This is the core of a rear wheel on a 0.92 kg racing robot car; the shop makes four a year. Measure outward along the axle from the motor plate. A foam and silicone tread, 2.5 mm thick in all and 40 mm outside, covers 7.5 to 58.5 mm. Two flanged bearings, 4 × 9 × 4 mm with 1 mm flanges facing outward, have their outside faces at 5 and 35.1 mm on a fixed axle, and want 0.1 mm of end play. The wheel's gear butts at 7.5 mm. It has a 13 mm recess 1.6 mm deep, and three M2 clearance holes on a 9 mm radius. The gear brings up to 66 mN·m, and a knock puts 24 N on the tread's outer edge. A nut on the axle's end must be reached from outside.

Four wheels a year don't pay for a mould, so the drum is turned from ABS rod, which is light and cuts cleanly.

The tread leaves 35 mm for the outside. A 1.5 mm wall gives a 32 mm bore, open from 34 mm outward so that a socket reaches the nut.

One straight 8.97 mm bore holds both bearings with a 0.03 mm press, so they are in line without a second set-up. It is 28 mm long: 30.1 mm over the bearings, less two flanges and the end play.

A spigot of 12.96 mm, 1.5 mm long, centres the gear. Behind it the solid web is milled through to a 13.2 mm hub and three spokes 4.6 mm wide, with 3.4 mm fillets. Each spoke lies behind a gear screw and is tapped M2, 6.5 mm deep. At full torque a screw passes on only 66 / (3 × 9) = 2.4 N.

CAD program (CadQuery, mm):

```python
"""Rear drum."""

import math
import cadquery as cq

LEAD = 0.3  # lead-in chamfer
PLASTIC_PRESS = 0.03
SLIP = 0.02
PITCH = {2: 0.4, 2.5: 0.45, 2.6: 0.45, 3: 0.5, 4: 0.7}
REAR_D = 40
TYRE_W = 51
TREAD_T, CUSHION_T, DRUM_WALL = 0.5, 2, 1.5
WHEEL_GAP = 7.5
WHEEL_BEARING = (4, 9, 4)
SPIGOT_D, SPIGOT_L = 13, 1.5
SEAT_START, SEAT_END = WHEEL_GAP - SPIGOT_L, 34  # the outer bearing lies under the middle of the tread
DRUM_HUB_D, SPOKE_W, SPOKE_FILLET = 13.2, 4.6, 3.4
GEAR_SCREW_R, GEAR_SCREWS, GEAR_THREAD = 9, 3, 6.5


def polar(r, angle, centre=(0, 0)):
    return centre[0] + r * math.cos(math.radians(angle)), centre[1] + r * math.sin(math.radians(angle))


GEAR_HOLES = [polar(GEAR_SCREW_R, 90 + k * 360 / GEAR_SCREWS) for k in range(GEAR_SCREWS)]


def drum_bore(wheel_d):
    return wheel_d - 2 * (TREAD_T + CUSHION_T + DRUM_WALL)


def drum_rim(wheel_d):
    bore, end = drum_bore(wheel_d) / 2, WHEEL_GAP + TYRE_W
    r = bore + DRUM_WALL
    return (
        cq.Workplane("YZ")
        .polyline([
            (-bore, WHEEL_GAP),
            (-(r - LEAD), WHEEL_GAP), (-r, WHEEL_GAP + LEAD),
            (-r, end),
            (-(bore + LEAD), end), (-bore, end - LEAD),
        ])
        .close()
        .revolve(360, (0, 0, 0), (0, 1, 0))
    )


def drum_hub():
    hub, spigot, seat = DRUM_HUB_D / 2, SPIGOT_D / 2 - SLIP, (WHEEL_BEARING[1] - PLASTIC_PRESS) / 2
    return (
        cq.Workplane("YZ")
        .polyline([
            (seat, SEAT_START + 0.2), (seat + 0.2, SEAT_START),
            (spigot - LEAD, SEAT_START), (spigot, SEAT_START + LEAD),
            (spigot, WHEEL_GAP),
            (hub, WHEEL_GAP), (hub, SEAT_END),
            (seat + 0.2, SEAT_END), (seat, SEAT_END - 0.2),
        ])
        .close()
        .revolve(360, (0, 0, 0), (0, 1, 0))
    )


def drum_spokes(wheel_d):
    """A spoke for each gear screw, with its ends inside the hub and the rim."""
    start = (WHEEL_BEARING[1] + DRUM_HUB_D) / 4
    end = (drum_bore(wheel_d) + DRUM_WALL) / 2
    return (
        cq.Workplane("XY", origin=(0, 0, WHEEL_GAP))
        .polarArray((start + end) / 2, 90, 360, GEAR_SCREWS)
        .rect(end - start, SPOKE_W)
        .extrude(SEAT_END - WHEEL_GAP)
    )


wheel_d = REAR_D

piece = drum_hub().union(drum_spokes(wheel_d)).union(drum_rim(wheel_d))

# the corners between the spokes and the hub and rim
spoke_middle = (WHEEL_GAP + SEAT_END) / 2
piece = (
    piece.edges("|Z")
    .filter(lambda e: abs(e.Center().z - spoke_middle) < 0.01)
    .fillet(SPOKE_FILLET)
)

for r, depth in ((1, GEAR_THREAD), ((2 - PITCH[2]) / 2, GEAR_THREAD + 3 * PITCH[2])):
    piece = piece.cut(
        cq.Workplane("XY", origin=(0, 0, WHEEL_GAP)).pushPoints(GEAR_HOLES).circle(r).extrude(depth)
    )

result = piece
```
